- Carries a robot's tilting wrist, and houses its motor and gears. 1,500 a year.
- Datum: the tilt axis, where it crosses the forearm's centre line.
- Rear: bolts to a turning spindle flange, 98 mm across and 12 thick, eight M8 on a 77 mm circle, front face 469 mm back. A fixed 97 mm nose behind it reaches to 491 mm back, and a fixed cover to 557.
- Wrist: 88 mm wide, sweeps 107 mm radius. It runs in two 45 × 58 × 7 bearings 111 mm apart, with 45 × 55 × 4 seals inside them.
- Motor: parallel to the tilt axis, 155 mm back, 58 mm square, 112 long, 40 mm spigot, M4 on a 63 mm circle.
- Gears: one row on one side, shafts 53 and 106 mm back, wheels 88 mm across, in grease. Each shaft's inner bearing sits in an eccentric ring, 30 mm across, whose 42 mm flange is held by three M3.
- Covers: one over the gears, which holds the shafts' outer ends, on eight M5 and two 6 mm dowels; one over the motor and leads, on eight M4.
- Four leads come up the middle, gripped by a grommet for a 32 mm hole.
- Peak bending: 1,300 N m.

Everything here hangs far out on the arm, so it is one hollow A356 casting: a round neck that widens into a fork. The neck is about 108 mm outside with 8 mm walls. Its modulus is π(108⁴ − 92⁴) / (32 × 108) = 58,500 mm³, so 1,300 N m gives 22 MPa. Behind the flange the neck runs on as a skirt, bored to 101 mm, 2 mm clear of the fixed nose.

The fork's gap is 92 mm wide and reaches 111 mm back, leaving the wrist 2 mm at each side and 4 mm behind. The motor goes in through a window in one side; the gear room opens on the other. A cast web, 8 mm thick, takes the grommet.

At this size and volume sand with two cores suits the shape. The two bearing seats are roughed from their own sides, then sized in line in one holding, because the bearings share one axis.

CAD program (FreeCAD, mm):

```python
"""Forearm.

x runs forward, y toward the gears' side, z up. The origin lies on the centre line, 740 mm behind the tilt axis.
J1 to J6 are the arm's joints, counted from the floor: J4 turns the forearm, J5 tilts the wrist.
"""

import math
import FreeCAD as App
import Part
from FreeCAD import Vector


def polar(radius, angle, centre=(0, 0)):
    return centre[0] + radius * math.cos(math.radians(angle)), centre[1] + radius * math.sin(math.radians(angle))


def ring(circle, angles, centre=(0, 0)):
    return [polar(circle / 2, a, centre) for a in angles]


def evenly(count, first=0):
    return [first + 360 * k / count for k in range(count)]


def both_sides(spots):
    return [(u, side * v) for u, v in spots for side in (1, -1)]


def on(axis, level, spots):
    return [Vector(*{"x": (level, u, v), "y": (u, level, v), "z": (u, v, level)}[axis]) for u, v in spots]


def disc(d, centre=(0, 0)):
    return [(*centre, d / 2)]


def oblong(u0, u1, v0, v1, r):
    return [(u1 - r, v0 + r, r), (u1 - r, v1 - r, r), (u0 + r, v1 - r, r), (u0 + r, v0 + r, r)]


def about(centre, wide, high, r):
    return oblong(centre[0] - wide / 2, centre[0] + wide / 2, centre[1] - high / 2, centre[1] + high / 2, r)


def grown(outline, by):
    return [(u, v, r + by) for u, v, r in outline]


def mirrored(lower, tip=()):
    """An outline symmetric about v = 0, from its lower half and the circle at its tip."""
    return [*lower, *tip, *((u, -v, r) for u, v, r in reversed(lower))]


def bearing_of(a, b):
    return math.degrees(math.atan2(b[1] - a[1], b[0] - a[0]))


def centres(a, b):
    return a[0] * (a[1] + b[1]) / 2


X, Y, Z = Vector(1, 0, 0), Vector(0, 1, 0), Vector(0, 0, 1)
BACK, RIGHT, DOWN = Vector(-1, 0, 0), Vector(0, -1, 0), Vector(0, 0, -1)
AXES = {"x": X, "y": Y, "z": Z}
FOREARM = 740
PITCH = {3: 0.5, 4: 0.7, 5: 0.8, 8: 1.25}
DRAFT = 1.5
STOCK = 3
LEAD_IN = 0.5
DRILL_POINT = 140
EDGE_BREAK = 0.4  # on the machined edges of castings that a hand or a cable meets
TIGHT = 0.01
SHIM = 0.3  # the middle of a set from 0.1 to 0.5 in steps of 0.01, chosen to preload the J4 and the J5 bearings
MOTOR_SPIGOT, MOTOR_CIRCLE, MOTOR_SCREW, MOTOR_FLANGE = 40, 63, 4, 8
WRIST_BEARING = (45, 58, 7)
WRIST_SEAL = (45, 55, 4)
THROW = 0.15
RING_SEAT = 30
RING_FLANGE_AT = 5
RING_FLANGE_THICK = 1.5
RING_RECESS = 42.5
RING_CIRCLE = 36
RING_SLOTS = evenly(3)
TRAIN_POCKET = 9
TRAIN_FLOOR = 16
TRAIN_PLANE = 18
TRAIN_SPLIT = 44
# module and count of teeth
J5_PINION_TEETH = (1, 18)
FIRST_TEETH, SECOND_TEETH, SHAFT_TEETH = (1, 79), (1.25, 68), (1.25, 17)
J5_TEETH = SECOND_TEETH
J4_MOTOR_SEAT = 112
CASING_FRONT = J4_MOTOR_SEAT + TRAIN_SPLIT
GROMMET_SEAT = 32
NECK = 116
NOSE = 97
COVER_NOSE = 93


def ring_seats(first, second, wheel):
    """Each seat lies beside its shaft, square to the mesh that it sets, so that the ring stands in the middle of its throw."""
    return [polar(THROW, bearing_of(shaft, mate) + 90, shaft) for shaft, mate in ((first, second), (second, wheel))]


def ring_screw_spots(rings, shafts):
    """The screws stand in the middle of their slots when the rings stand in the middle of their throw."""
    return [polar(RING_CIRCLE / 2, bearing_of(at, shaft) + a, at) for at, shaft in zip(rings, shafts) for a in RING_SLOTS]


def floor_bores(axis, seat, rings, motor, opening):
    """The eccentric rings' pockets and the motor's opening in the floor of a gear room."""
    floor, bottom = seat + TRAIN_FLOOR, seat + TRAIN_POCKET
    pockets = [(axis, at, floor + 1, [(RING_RECESS, bottom + RING_FLANGE_AT, False), (RING_SEAT, bottom, True), (20, bottom - 0.5, False)]) for at in rings]
    return [*pockets, (axis, motor, floor + 1, [(opening, seat - STOCK - 1, False)])]


NECK_START = 185
NOSE_END = CASING_FRONT + COVER_NOSE
SPINDLE_FACE = NOSE_END + 22
SPINDLE_FLANGE = 12
NECK_FLANGE = 30
LINER_PLAY = 0.2
LINER_HEAD = (60, 2.5)
NECK_ROWS = [
    (182, 58, -58, 58, 56, 56),
    (212, 57, -57, 57, 55, 55),
    (242, 56, -56, 56, 54, 54),
    (272, 55, -55, 55, 53, 53),
    (302, 54, -54, 55, 52, 51),
    (332, 54, -54, 58, 50, 47),
    (362, 54, -55, 65, 46, 37),
    (392, 55, -57, 76, 39, 22),
    (422, 56, -59, 86, 29, 8),
    (452, 57, -61, 88, 16, 4),
    (482, 57, -63, 88, 2, 2),
]
FORK_START, FORK_HALF, FORK_RIGHT, FORK_GAP, CROTCH, J5_MOTOR_SEAT, NECK_WALL = NECK_ROWS[-1][0], NECK_ROWS[-1][1], -60, 46, 629, 41, 8
FORK_LEFT = J5_MOTOR_SEAT + TRAIN_SPLIT
J5_AT = (FOREARM, 0)
J5_SECOND = polar(centres(SHAFT_TEETH, J5_TEETH), 180, J5_AT)
J5_FIRST = polar(centres(SHAFT_TEETH, SECOND_TEETH), 180, J5_SECOND)
J5_MOTOR_AT = polar(centres(J5_PINION_TEETH, FIRST_TEETH), 180, J5_FIRST)
J5_ROOM = [(578, 0, 34), *mirrored([(*J5_FIRST, 44), (*J5_SECOND, 47), (713.5, -48, -7)], [(*J5_AT, 47)])]
MOTOR_WINDOW = oblong(530, 622, -38, 38, 10)
J5_MOTOR_FACE = about(J5_MOTOR_AT, 66, 66, 9)
GEAR_NOSE = (FOREARM + 8, 0)  # the tine on the gears' side runs on, to take two screws beyond the wheel
CLIP_AT = (634, 28)
CLIP_TAB = 12
LEAD_WEB, LEAD_WEB_FACES, LEAD_GRIP = oblong(-76, 20, -19, 35, 14), (478, 486), (-7, 8)

# Stepped bores: from mouth inward, each step is (diameter, where it ends, whether it is a seat with a lead-in)
NECK_BORE = ("x", (0, 0), NECK_START, [(NOSE + 4, SPINDLE_FACE - SPINDLE_FLANGE, False), (98, SPINDLE_FACE, True),
    (LINER_HEAD[0] + 1, SPINDLE_FACE + LINER_HEAD[1] + LINER_PLAY, False)])
J5_RING_SEATS = ring_seats(J5_FIRST, J5_SECOND, J5_AT)  # in the cover's frame, whose v points down
J5_RING_SPOTS = ring_screw_spots(J5_RING_SEATS, (J5_FIRST, J5_SECOND))
J5_FLOOR_BORES = floor_bores("y", J5_MOTOR_SEAT, [(u, -v) for u, v in J5_RING_SEATS], J5_MOTOR_AT, MOTOR_SPIGOT)
LEFT_BEARING_AT = J5_MOTOR_SEAT + TRAIN_PLANE - 1 - WRIST_BEARING[2]
LEFT_BORE = ("y", J5_AT, LEFT_BEARING_AT + 7, [(62, LEFT_BEARING_AT + 5.5, False), (WRIST_BEARING[1] - TIGHT, LEFT_BEARING_AT, True), (WRIST_SEAL[1], FORK_GAP - 2, True)])
RIGHT_BORE = ("y", J5_AT, FORK_RIGHT, [(WRIST_BEARING[1] - TIGHT, FORK_RIGHT + WRIST_BEARING[2] + SHIM, True), (WRIST_SEAL[1], 2 - FORK_GAP, True)])

# Cap screws: points on the tapped face, the way from there to the heads, diameter, length, grip
J5_MOTOR_SCREWS = (on("y", J5_MOTOR_SEAT, ring(MOTOR_CIRCLE, evenly(4, 45), J5_MOTOR_AT)), RIGHT, MOTOR_SCREW, 14, MOTOR_FLANGE)
J5_COVER_SCREWS = (on("y", FORK_LEFT, both_sides([(452, 40), (590, 46), (713.5, 48), polar(54, 30, J5_AT)])), Y, 5, 16, 6)
J5_FLOOR_THREADS = (on("y", J5_FLOOR_BORES[0][3][0][1], [(u, -v) for u, v in J5_RING_SPOTS]), Y, 3, 6, RING_FLANGE_THICK, 0.25)
LEAD_COVER_SCREWS = (on("y", FORK_RIGHT, both_sides([(540, 50), (622, 50), (704, 50), polar(50, 40, J5_AT)])), RIGHT, 4, 25, 17)
CLIP_SCREW = (on("y", FORK_RIGHT, [(CLIP_AT[0], CLIP_AT[1] - CLIP_TAB)]), RIGHT, 4, 8, 2)
SPINDLE_SCREWS = (on("x", SPINDLE_FACE, ring(77, evenly(8, 22.5))), BACK, 8, 30, SPINDLE_FLANGE)

# Dowels: points on the joint face, way, diameter, length
J5_COVER_DOWELS = (on("y", FORK_LEFT, [(566, 44), (552, -42)]), Y, 6, 14)
ZERO_HOLES = ([Vector(NECK_START + 8, 0, -NECK / 2), Vector(FOREARM, 52, -56)], DOWN, 4, 5)


def tangents(outline):
    """For each circle of an outline: where the line arrives, the arc's middle, where the line leaves, and its radius."""
    normals = []
    for a, b in zip(outline, outline[1:] + outline[:1]):
        normals.append(bearing_of(a, b) - math.degrees(math.acos((a[2] - b[2]) / math.dist(a[:2], b[:2]))))
    arcs = []
    for k, (u, v, r) in enumerate(outline):
        sweep = (normals[k] - normals[k - 1]) % 360 if r >= 0 else -((normals[k - 1] - normals[k]) % 360)
        arcs.append((*(polar(r, normals[k - 1] + sweep * f, (u, v)) for f in (0, 0.5, 1)), r))
    return arcs


def profile(outline, axis, level):
    """The closed wire of an outline, square to the axis."""
    if len(outline) == 1:
        u, v, r = outline[0]
        return Part.Wire([Part.Circle(on(axis, level, [(u, v)])[0], AXES[axis], r).toShape()])
    arcs = tangents(outline)
    edges = []
    for k, (arrive, middle, leave, r) in enumerate(arcs):
        before, start, mid, end = on(axis, level, [arcs[k - 1][2], arrive, middle, leave])
        edges.append(Part.LineSegment(before, start).toShape())
        if r:
            edges.append(Part.Arc(start, mid, end).toShape())
    return Part.Wire(edges)


def prism(outline, axis, start, end):
    return Part.Face(profile(outline, axis, start)).extrude(AXES[axis] * (end - start))


def edges_at(shape, axis, level):
    return [e for e in shape.Edges if all(abs(p.dot(AXES[axis]) - level) < 1e-3 for p in e.discretize(5))]


def drafted(outline, axis, root, tip, edge):
    """A cast pad that narrows from root to tip, where its edge is rounded."""
    narrowed = grown(outline, -abs(tip - root) * math.tan(math.radians(DRAFT)))
    pad = Part.makeLoft([profile(outline, axis, root), profile(narrowed, axis, tip)], True, True)
    return pad.makeFillet(edge, edges_at(pad, axis, tip))


def spin(points, at, way):
    """Revolves a closed run of (diameter, z) about the line through a point, z running that way."""
    corners = [Vector(d / 2, 0, z) for d, z in points]
    solid = Part.Face(Part.makePolygon(corners + corners[:1])).revolve(Vector(0, 0, 0), Z, 360)
    solid.Placement = App.Placement(at, App.Rotation(Z, way))
    return solid


def bore(axis, centre, mouth, steps):
    points, z = [(0, 0)], 0
    for d, end, seat in steps:
        points += [(d + 2 * LEAD_IN, z), (d, z + LEAD_IN)] if seat else [(d, z)]
        z = abs(end - mouth)
        points.append((d, z))
    return spin([*points, (0, z)], on(axis, mouth, [centre])[0], AXES[axis] * (steps[0][1] - mouth))


def drill_tip(d):
    return d / 2 / math.tan(math.radians(DRILL_POINT / 2))


def tapped(points, way, d, length, grip, step=1):
    """Tapped holes; their depths are rounded up to the step."""
    pitch = PITCH[d]
    thread = step * math.ceil((length - grip + 2 * pitch) / step)
    drilled = step * math.ceil((thread + 2.5 * pitch) / step)
    core = round(d - pitch, 1)
    run = [(0, 0), (d, 0), (d, -thread), (core, -thread), (core, -drilled), (0, -drilled - drill_tip(core))]
    return [spin(run, p, way) for p in points]


def reamed(points, way, d, length):
    """Blind dowel holes in the joint face."""
    deep, pilot = length / 2 + 0.5, d - 0.2
    run = [(0, 0), (d, 0), (d, -deep), (pilot, -deep), (pilot, -deep - 1), (0, -deep - 1 - drill_tip(pilot))]
    return [spin(run, p, way) for p in points]


def zero_holes(points, way, d, length):
    return [spin([(0, -length), (d, -length), (d, 0), (0, 0)], p, way) for p in points]


def neck_section(row, wall=0):
    """A rounded section across forearm or wrist; top and bottom fall away from the parting by the draft."""
    x, half, right, left, *radii = row
    lean, half = math.radians(DRAFT), half - wall
    corners = []
    for side, end, r in zip((-1, 1), (right, left), radii):
        r = max(r - wall, 14) if wall else r
        y = end - side * (wall + r)
        corners.append((y, -(half - abs(y) * math.tan(lean) - r / math.cos(lean)), r))
    return profile(mirrored([corners[0], (0, -half, 0), corners[1]]), "x", x)


def forearm_room():
    """The cable way through the neck, and the J5 motor's room."""
    rows = [(SPINDLE_FACE + NECK_FLANGE, *NECK_ROWS[4][1:]), *NECK_ROWS[5::2], (536, *NECK_ROWS[-1][1:])]
    room = Part.makeLoft([neck_section(row, NECK_WALL) for row in rows], True, False, False, 8)
    room = room.fuse(prism(disc(54), "x", NECK_ROWS[0][0], SPINDLE_FACE + NECK_FLANGE + 6))
    room = room.fuse(prism(disc(NECK_BORE[3][1][0] - 4), "x", NECK_ROWS[0][0], SPINDLE_FACE - STOCK))
    room = room.fuse(drafted(grown(MOTOR_WINDOW, 1), "y", FORK_RIGHT - STOCK, J5_MOTOR_SEAT - 2, 3))
    room = room.cut(prism(LEAD_WEB, "x", *LEAD_WEB_FACES))
    room = room.fuse(prism(disc(GROMMET_SEAT, LEAD_GRIP), "x", *LEAD_WEB_FACES))
    for p in J5_COVER_SCREWS[0][:2]:
        room = room.cut(drafted(about((p.x, p.z + math.copysign(8, p.z)), 18, 34, 8), "y", FORK_LEFT, FORK_LEFT - 20, 3))
    return room


def fork_gap():
    return prism(oblong(CROTCH, FOREARM + 90, -FORK_GAP, FORK_GAP, 6), "z", -FORK_HALF - 20, FORK_HALF + 20)


def forearm_skin():
    right, left = [drafted([(FORK_START - 10, 0, FORK_HALF), (*nose, FORK_HALF)], "y", 0, tip, NECK_ROWS[-1][4])
        for tip, nose in zip(NECK_ROWS[-1][2:4], (J5_AT, GEAR_NOSE))]
    fork = right.fuse(left).cut(Part.makeBox(100, 200, 200, Vector(FORK_START - 100, -100, -100)))
    neck = Part.makeLoft([neck_section(row) for row in NECK_ROWS], True, False, False, 8)
    return fork.fuse(neck).cut(drafted(J5_ROOM, "y", FORK_LEFT + STOCK + 1, J5_MOTOR_SEAT + TRAIN_FLOOR, 3))


forearm = forearm_skin().cut(forearm_room()).cut(fork_gap())

# Machines away the stock that stands beyond the faces
deep = 4 * STOCK
forearm = forearm.cut(Part.makeBox(deep, 1800, 1800, Vector(NECK_START - deep, -900, -900)))
forearm = forearm.cut(Part.makeBox(1800, deep, 1800, Vector(-900, FORK_LEFT, -900)))
forearm = forearm.cut(Part.makeBox(1800, deep, 1800, Vector(-900, FORK_RIGHT - deep, -900)))
forearm = forearm.cut(prism(J5_MOTOR_FACE, "y", J5_MOTOR_SEAT, J5_MOTOR_SEAT - deep))

for b in (NECK_BORE, LEFT_BORE, RIGHT_BORE, *J5_FLOOR_BORES):
    forearm = forearm.cut(bore(*b))

# Breaks the edges round the neck's end face and the mouth of its bore
forearm = forearm.makeChamfer(EDGE_BREAK, [e for e in edges_at(forearm, "x", NECK_START) if not e.isClosed()])
mouth, past = NECK_BORE[3][0][0], EDGE_BREAK + 0.5
forearm = forearm.cut(spin([(mouth + 2 * past, 0.5), (mouth - 1, 0.5), (mouth - 1, -past)], Vector(NECK_START, 0, 0), BACK))

for screws in (SPINDLE_SCREWS, J5_MOTOR_SCREWS, J5_COVER_SCREWS, LEAD_COVER_SCREWS, CLIP_SCREW, J5_FLOOR_THREADS):
    forearm = forearm.cut(tapped(*screws))
forearm = forearm.cut(reamed(*J5_COVER_DOWELS))
forearm = forearm.cut(zero_holes(*ZERO_HOLES))

result = forearm
Part.show(result)
```
